One side of a pole in a 400 V isolator: it takes the current from a cable's ring lug and hands it to a moving bridge.

Datum: the switch's axis, with x outward and y toward the bridge, in the pole's mid-plane; mm.

- Contact tip, 4 across, welded on at x = 15.5, facing y. Its seat lies at y = 8.
- Terminal at x = 15.5, facing the other way, seat at y = -8: M3 screw, with a loose nut 6 wide behind it.
- Plastic fills the space between y = -6.9 and 6.9 beyond x = 11; its two corners at x = 11 are rounded, radius 0.9.
- A slot from x = 9.6 to 11 holds the part between two floors 10.2 apart. It must not rock when the screw is tightened.
- Arc splitters start at x = 19.5. The arc should be driven toward them.
- 7.8 A, without end. 60,000 a year.

Terminal and tip face opposite ways, 16 apart, so the natural shape is a U bent from one strip. At 60,000 a year it runs through a progressive die, in 1 mm brass, and is silvered once the tip is on.

The strip is 7 wide. At the terminal's 3.2 hole 3.8 mm² remain, or 2.1 A/mm².

The U's web lies at x = 9.8 to 10.8, in the slot, and the legs run outward to x = 19. Current therefore flows outward in the tip's leg and back inward through the bridge. The two opposed currents push the arc outward, to the splitters.

Ears widen the web to 10, so it stands between the floors with 0.2 to spare and cannot rock. They are also where the part hangs on its carrier strip. A 2.5 hole in the web is the die's pilot. The legs' outer corners are rounded.

The part in CadQuery (millimetres):

```python
"""Fixed contact. A yoke: one leg is the terminal, the other carries the tip. Its current loop drives the arc outward into the splitters."""

import cadquery as cq

STRIP, STRIP_T, STRIP_BEND = 7, 1, 1  # of the contacts
YOKE_X, YOKE_HALF, YOKE_WEB, YOKE_PILOT = (9.8, 19), 8, (8, 10), 2.5  # a fixed contact
TIP_X = 15.5
TERMINAL_HOLE = 3.2

(web, end), inside, ear = YOKE_X, YOKE_HALF - STRIP_T, YOKE_WEB[0] / 2

hollow = (
    cq.Workplane("XY", origin=(web + STRIP_T, 0, 0))
    .box(end - web - STRIP_T, 2 * inside, STRIP, centered=(False, True, True))
    .edges("|Z and <X")
    .fillet(STRIP_BEND)
)
contact = (
    cq.Workplane("XY", origin=(web, 0, 0))
    .box(end - web, 2 * YOKE_HALF, STRIP, centered=(False, True, True))
    .edges("|Z and <X")
    .fillet(STRIP_BEND + STRIP_T)
    .cut(hollow)
    .edges("|Y and >X")
    .fillet(STRIP_T)
)

# the web's ears stand between the floors
ears = (
    cq.Workplane("YZ", origin=(web, 0, 0))
    .rect(2 * (ear + STRIP_T), STRIP)
    .extrude(STRIP_T)
    .union(cq.Workplane("YZ", origin=(web, 0, 0)).rect(*YOKE_WEB).extrude(STRIP_T))
    .edges("|X")
    .edges(
        cq.selectors.BoxSelector(
            (web - 1, -ear - STRIP_T / 2, -STRIP / 2 - STRIP_T / 2),
            (web + STRIP_T + 1, ear + STRIP_T / 2, STRIP / 2 + STRIP_T / 2),
        )
    )
    .fillet(STRIP_T / 2)
)

pilot = cq.Workplane("YZ", origin=(web, 0, 0)).circle(YOKE_PILOT / 2).extrude(STRIP_T)
terminal_hole = cq.Workplane("XZ", origin=(TIP_X, -inside, 0)).circle(TERMINAL_HOLE / 2).extrude(STRIP_T)

result = contact.union(ears).cut(pilot).cut(terminal_hole)
```
